In a small bench cut-off stand, an arm swings 40 degrees on one crosswise pin. All positions are from the pin's middle.

- The arm's hub has a 10 mm reamed bore and reaches 15.25 mm to each side. It must turn freely, with 0.03 to 0.1 mm of clearance.
- Two towers hold the pin in half-round 10 mm seats, 13.8 mm wide and centred 22.75 mm to each side. Their outer faces are 59.3 mm apart, and the pin may not stand out.
- Plastic caps close the seats. Each has an inward rib 2.4 mm wide, centred at 22.75 mm, that comes within 4.3 mm of the axis. These ribs must keep the pin from wandering endwise.
- Worst load: 2.5 kN across the pin from the hub, when the arm is forced against its stop.
- Greased, but open to grit and damp. 20,000 a year.

Bending at its middle settles the strength. Each tower takes 1.25 kN, 22.75 mm out, and each half of the hub presses back 7.6 mm out on average, which makes 18.9 Nm. On a 9.95 mm pin that is about 196 MPa, so cold-drawn C10C steel will do.

The diameter of 9.95 mm leaves 0.05 mm in the hub's bore. At 58 mm long, the pin ends 0.65 mm inside each tower's outer face when it is centred, and the 0.3 mm of endwise play in its grooves still leaves it 0.35 mm inside at the worst. A 59 mm pin would stand out by 0.15 mm there, which the brief forbids.

Two grooves, 3 mm wide and 8.2 mm in diameter, take the caps' ribs with 0.3 mm of play to each side and 0.2 mm below. No head, clip or cross hole is needed. The grooves lie at the middle of the towers, away from the highest bending.

The pin is cropped from wire and its ends get 0.8 mm chamfers, which lead it into the bore. The grooves are rolled, the running surface is ground centreless, and zinc plating keeps off rust.

CAD program (FreeCAD, mm):

```python
"""Pivot pin."""

import FreeCAD as App
import Part
from FreeCAD import Vector

PIN_BORE, PIN_D, PIN_L, PIN_CHAMFER = 10, 9.95, 58, 0.8
PIN_GROOVE_D, PIN_GROOVE_W = 8.2, 3  # a rib in each cap keeps the pin endwise
TOWER_X = 22.75


def ring(bore, d, height):
    return Part.makeCylinder(d / 2, height).cut(Part.makeCylinder(bore / 2, height))


pin = Part.makeCylinder(PIN_D / 2, PIN_L, Vector(0, 0, -PIN_L / 2))
rims = [e for e in pin.Edges if isinstance(e.Curve, Part.Circle)]
pin = pin.makeChamfer(PIN_CHAMFER, rims)
for i in (-1, 1):
    groove = ring(PIN_GROOVE_D, PIN_BORE + 1, PIN_GROOVE_W)
    pin = pin.cut(groove.translated(Vector(0, 0, i * TOWER_X - PIN_GROOVE_W / 2)))

result = pin
Part.show(result)
```
